Two free wheels carry the tail of a toy spider on hard indoor floors. Each runs on a fixed steel axle, 2 mm thick, held 12 mm above the floor. The wheel stands in a slot of the body that is 25.8 mm long at axle height and about 6.1 mm wide just above the axle; beside the axle its higher wall ends at a height of 15.6 mm, where the slot is 6 mm wide. Above that it is open up to a cover, whose underside lies 24.6 mm above the floor. A hand on the toy's back can put 25 N on one wheel. It rolls at up to 0.4 m/s and also follows tight turns. With two in each toy, 400,000 are needed a year.

The axle's height fixes the diameter at 24 mm, which leaves 0.8 mm or more to the slot's ends and 0.6 mm under the cover, or 0.5 mm when a load takes up the play in the bore. These wheels drive nothing, so they need no tyre, and plain ABS will do.

The tread is 5 mm wide with a half-round section of 2.5 mm radius. It touches the floor on a narrow line, which scrubs little in a turn, and both halves of the mould draw off it freely from a parting round the crown.

The hub is longer than the tread is wide, 5.7 mm, so that the wheel cannot tilt far or wander in its slot. It is 4.8 mm across with a 2.2 mm bore, 0.2 mm of play. At 25 N the bearing pressure is 25 / (2 x 5.7) = 2.2 MPa. A web 1.6 mm thick joins hub and rim in the middle, and the section is the same on both sides, so either wheel fits left or right.

The part in build123d (millimetres):

```python
"""Rear wheel. Its axle lies along z, and the middle of the wheel is on the origin."""

from build123d import *

SHAFT_D = 2
RUN_PLAY = 0.2
RUN_BORE = SHAFT_D + RUN_PLAY
REAR_D = 24
REAR_W = 5
REAR_SLOT = 6

crown, half, hub, bore = REAR_D / 2 - REAR_W / 2, REAR_W / 2, REAR_SLOT / 2 - 0.15, RUN_BORE / 2
with BuildPart() as wheel:
    with BuildSketch(Plane.XZ):
        with BuildLine():
            ThreePointArc((crown, half), (REAR_D / 2, 0), (crown, -half))
            for s in (1, -1):
                Polyline((crown, s * half), (crown - 0.3, s * 0.8), (2.6, s * 0.8), (2.4, s * hub), (bore, s * hub), (bore, 0))
        make_face()
    revolve(axis=Axis.Z)

result = wheel.part
```
